Four of these arms, at right angles, carry a chair's foot ring from a steel collar that clamps on the column, so 80,000 are needed a year. Taking heights from the ring tube's centre, the collar is 60 mm across and reaches from 12 to 58 mm below; the ring's centre line has a radius of 220 mm, and a 16 mm square saddle under it offers a flat face 13.5 mm below, with an M5 screw coming up through the middle of it. A person may stand on the ring with 890 N directly over one arm.

With 890 N at 220 mm, the arm is a cantilever with 169 N m at the collar and almost nothing at the screw. Its depth follows that: 43 mm at the collar, falling to 10 mm at radius 210.

It is a channel of 2 mm S355, 22 mm wide, with the web on top as a flat seat for the saddle and the flanges down. The highest stress isn't at the root but near radius 175, at about 155 MPa, well below the 355 MPa yield.

The 43 mm root leaves 1.5 mm of collar above and below for the weld. Only the web is cut to the collar's curve. The flange ends stay straight, and their outer corners stand just 0.7 mm off.

A progressive die suits 80,000 a year and makes blank, 5.5 mm hole and bends in one strip. The hole lies 8 mm from the end, which is short and should be watched in the load test.

The model, in OpenSCAD:

```openscad
// Spoke, drawn upside down: z = 0 is the web's seat for the saddle, 13.5 mm below
// the ring tube's centre, and +z points down on the chair. The column's axis is at
// x = y = 0.

$fn = 96;
eps = 0.01;

RING_R = 220;
COLLAR_D = 60;
SPOKE_W = 22;
SPOKE_T = 2;
SPOKE_ROOT = 43;
SPOKE_TIP = 10;

// A tall section with its two bottom corners rounded, standing on y = 0.
module trough(width, r) {
    hull() {
        for (x = [-1, 1] * (width / 2 - r))
            translate([x, r]) circle(r);
        translate([-width / 2, 99]) square([width, 1]);
    }
}

// A bent channel along x, its web on z = 0 and its flanges up, trimmed to a side outline.
// The outline starts well below the web, so that only its upper corners are rounded.
module channel(width, t, side, corner) {
    intersection() {
        rotate([90, 0, 0])
            linear_extrude(2 * width, center = true)
                offset(r = corner) offset(r = -2 * corner) offset(delta = corner)
                    polygon(side);
        rotate([90, 0, 90])
            linear_extrude(300)
                difference() {
                    trough(width, 2 * t);
                    translate([0, t]) trough(width - 2 * t, t);
                }
    }
}

root = sqrt(pow(COLLAR_D / 2, 2) - pow(SPOKE_W / 2 - SPOKE_T, 2)) + 0.01;
tip = RING_R + 8;

difference() {
    channel(SPOKE_W, SPOKE_T, [
        [root, -SPOKE_TIP],
        [tip, -SPOKE_TIP],
        [tip, SPOKE_TIP],
        [RING_R - 10, SPOKE_TIP],
        [root + 8, SPOKE_ROOT],
        [root, SPOKE_ROOT]
    ], 2);
    cylinder(h = 2 * (SPOKE_ROOT + eps), d = COLLAR_D, center = true, $fn = 360);
    translate([RING_R, 0, 0])
        cylinder(h = 2 * (SPOKE_ROOT + eps), r = 2.75, center = true);
}
```
